Lower half of a hinge block that joins a drone's folding wing to its body. Origin: pin axis, block's middle; x toward the wing, y along the pin, z up, mm.

- Pin: 3 diameter. A cap closes over it from above z 0, with 1.9 holes at (8, ±6.2).
- Wing plate: top z −8.8, straight edge x 9.8 facing the body, 2.2 holes at (13, ±6.2).
- Three 1.6 wires, 4.9 wide together, enter at plate level and leave under the pin.
- Body notch: |y| 10.3, with 1.5 round corners beside the folded stop.
- A sprung cam, 36 N, bears on the end face: two crossed pairs of vee teeth 1.1 high, 50° flanks, radius 3.6. It must click at 0° and at 90° down, and each pair aims 5° past its own stop. It may sit at either end.
- Folded, 125 N acts on the underside at z −5.1, x 3 to 5.
- Wing push: 1,050 N mm at the plate bolts.
- Blades pass beyond x 12, above z −1.5.
- 80,000 yearly; 0 to 40 °C.

The foot decides the material. At the nut pockets, 1,050 N mm acts on a section of about 12 mm³, or nearly 90 MPa. ABS would break; nylon with 30% glass holds, and it moulds in one piece.

The knuckle is a quarter round of 5.1 mm radius and 20 mm length. It runs on into a flat underside, which is the folded stop. The foot lies on the plate, with M2 nuts sunk in its top, so it stays below the blades. A heel 1.2 mm deep bears on the plate's edge and squares the block.

A channel 5.4 mm wide takes the wires in at the sole and out under the pin, with 1.8 mm of height there.

Both ends carry two crossed grooves, so the same piece fits every corner. The upright vee holds the wing in both positions, each time on another pair of teeth; the level groove is 1 mm wider and leaves the idle pair free. The end walls are 2.2 mm thick, which leaves 1 mm behind the grooves. Pockets between them thin the floor and the channel's walls to 1.2 mm. All of these open upward, so the core forms them. Round the cap screws' holes 2 to 3 mm of plastic remains. The channel parts these two thick places, and the 1.8 mm floor under it freezes before they do, so each takes a gate of its own. The two streams then meet in that floor, away from the bolts.

The model, in build123d:

```python
"""Hinge base."""

import math
from build123d import *

WALL = 1.2
DRAFT = 1
RIB_DRAFT = 0.6
GAP = 0.2
SMALL_PILOT = 1.35
CLEAR = 2.2
PILOT_DEPTH = 7.5
ROTOR_X = 76.5
PLATE_T, PLATE_SEAT_Z = 1.5, 1.8  # of the wing plate: thickness, and height of its underside above the wing's
PLATE_Z = PLATE_SEAT_Z + PLATE_T
STRIP_X = (-53.1, -46.3)
HINGE_X = 13.6
HINGE_Z = 12.1
HINGE_L = 20
KNUCKLE_R = 5.1
LEAF_X = 10.7
FOOT_X, FOOT_TOP = (6, 16.2), -5.3
HEEL_X, HEEL_H = ROTOR_X + STRIP_X[0] - HINGE_X, 1.2  # the heels of a wing's hinges bear on the plate's one straight edge, which lines them up
CAP_SCREW_X = 8
BOLT_X = 13
HINGE_SCREW_Y = 6.2
CHANNEL_W, CHANNEL_Z, CHANNEL_END = 5.4, -3.3, 5.5  # way of the phase wires
NUT_AF, NUT_H = 4, 1.6  # ISO 4032 M2
HINGE_END = 2.2
NOTCH_ROUND, SOLE_CHAMFER = 1.5, 1.3  # the body notch has round corners beside the folded stop, which the hinge clears
PIN_D = 3
DETENT_DEPTH = 1.2
DETENT_FLANK = 50
DETENT_RELIEF = 1
SIDES = (1, -1)
ON_FLOOR = (Align.CENTER, Align.CENTER, Align.MIN)


def lean(height, draft=DRAFT):
    return height * math.tan(math.radians(draft))


def across(width, middle=0):
    return middle - width / 2, middle + width / 2


def slab(xs, ys, zs, draft=0, mode=Mode.ADD):
    """A block of that size at the first z, which narrows toward the second by its draft."""
    sections = []
    for z, inset in zip(zs, (0, lean(abs(zs[1] - zs[0]), draft))):
        with BuildSketch(Plane.XY.offset(z), mode=Mode.PRIVATE) as section:
            with Locations((sum(xs) / 2, sum(ys) / 2)):
                Rectangle(abs(xs[1] - xs[0]) - 2 * inset, abs(ys[1] - ys[0]) - 2 * inset)
        sections.append(section.sketch.face())
    loft(sections, ruled=True, mode=mode)


def boss(places, diameter, zs, draft=0, mode=Mode.ADD):
    """Round bosses or holes of that diameter at the first z, which narrow toward the second by their draft."""
    height = abs(zs[1] - zs[0])
    radii = [diameter / 2, diameter / 2 - lean(height, draft)][:: 1 if zs[1] > zs[0] else -1]
    with Locations(*[(x, y, min(zs)) for x, y in places]):
        if draft:
            Cone(*radii, height, align=ON_FLOOR, mode=mode)
        else:
            Cylinder(diameter / 2, height, align=ON_FLOOR, mode=mode)


def detent_ridge(flat=0.0):
    """A vee ridge along y that stands on z = 0: a pair of the cam's teeth, or a groove that they drop into."""
    foot = flat / 2 + (DETENT_DEPTH + 0.5) / math.tan(math.radians(DETENT_FLANK))
    crest = [(flat / 2, DETENT_DEPTH), (-flat / 2, DETENT_DEPTH)] if flat else [(0, DETENT_DEPTH)]
    with BuildPart() as ridge:
        with BuildSketch(Plane.XZ):
            Polygon((-foot, -0.5), (foot, -0.5), *crest, align=None)
        extrude(amount=KNUCKLE_R + 1, both=True)
    return ridge.part


def cut_hinge_features(way):
    """What base (way = -1) and cap (1) share: draft on the ends, pin seat, cored pockets and the detent's grooves."""
    slab((-KNUCKLE_R - 2, FOOT_X[1] + 2), across(HINGE_L), (0, way * 11), RIB_DRAFT, Mode.INTERSECT)
    Cylinder(PIN_D / 2, HINGE_L + 2, rotation=(90, 0, 0), mode=Mode.SUBTRACT)
    depth = KNUCKLE_R - WALL
    for side in SIDES:
        with BuildPart(mode=Mode.PRIVATE) as pocket:
            with BuildSketch(Plane.XZ):
                Circle(depth)
                Rectangle(CAP_SCREW_X - 2.8, 2 * depth, align=(Align.MIN, Align.CENTER))
            extrude(amount=HINGE_L / 2, both=True)
            slab((-KNUCKLE_R, CAP_SCREW_X - 2.9), (side * (CHANNEL_W / 2 + WALL), side * (HINGE_L / 2 - HINGE_END)), (0, way * KNUCKLE_R), RIB_DRAFT, Mode.INTERSECT)
        add(pocket.part, mode=Mode.SUBTRACT)
        with Locations(Location((0, side * HINGE_L / 2, 0), (side * 90, 0, 0))):
            add([detent_ridge(), Rot(Z=90) * detent_ridge(DETENT_RELIEF)], mode=Mode.SUBTRACT)


def nut_pockets():
    with BuildPart() as pockets:  # for ISO 4032 M2 nuts
        with BuildSketch(Plane.XY.offset(FOOT_TOP)):
            with Locations(*[(BOLT_X, side * HINGE_SCREW_Y) for side in SIDES]):
                RegularPolygon(NUT_AF / 2 + 0.05, 6, major_radius=False, rotation=30)
        extrude(amount=-NUT_H - GAP)
    return pockets.part


def cut_wire_channel(mode=Mode.SUBTRACT):
    slab((-KNUCKLE_R - 2, CHANNEL_END + 1), across(CHANNEL_W), (CHANNEL_Z, 0.5), -RIB_DRAFT, mode)
    slab((CHANNEL_END, FOOT_X[1] + 2), across(CHANNEL_W - 0.1), (PLATE_Z - HINGE_Z, 0.5), -RIB_DRAFT, mode)


sole = PLATE_Z - HINGE_Z
screws = [(CAP_SCREW_X, side * HINGE_SCREW_Y) for side in SIDES]
bolts = [(BOLT_X, side * HINGE_SCREW_Y) for side in SIDES]
with BuildPart() as base:
    with BuildSketch(Plane.XZ):
        with BuildLine():
            CenterArc((0, 0), KNUCKLE_R, 180, 90)
            Polyline((0, -KNUCKLE_R), (FOOT_X[0], -KNUCKLE_R), (FOOT_X[0] + 0.1, sole - HEEL_H), (HEEL_X - 0.02, sole - HEEL_H), (HEEL_X, sole),
                     (FOOT_X[1] - 0.5, sole), (FOOT_X[1] - 0.05, sole + 0.5), (FOOT_X[1], FOOT_TOP), (LEAF_X, FOOT_TOP), (LEAF_X - 0.06, 0), (-KNUCKLE_R, 0))
        make_face()
    extrude(amount=HINGE_L / 2 + 1, both=True)
    cut_hinge_features(-1)
    with BuildSketch(Plane.YZ.offset(FOOT_X[0])):
        with Locations((0, -KNUCKLE_R)), GridLocations(HINGE_L, 0, 2, 1):
            RegularPolygon(SOLE_CHAMFER, 4)
    extrude(amount=NOTCH_ROUND - FOOT_X[0], mode=Mode.SUBTRACT)
    cut_wire_channel()
    boss(screws, SMALL_PILOT, (0, -PILOT_DEPTH), mode=Mode.SUBTRACT)
    boss(bolts, CLEAR, (sole, FOOT_TOP), mode=Mode.SUBTRACT)
    add(nut_pockets(), mode=Mode.SUBTRACT)

result = base.part
```
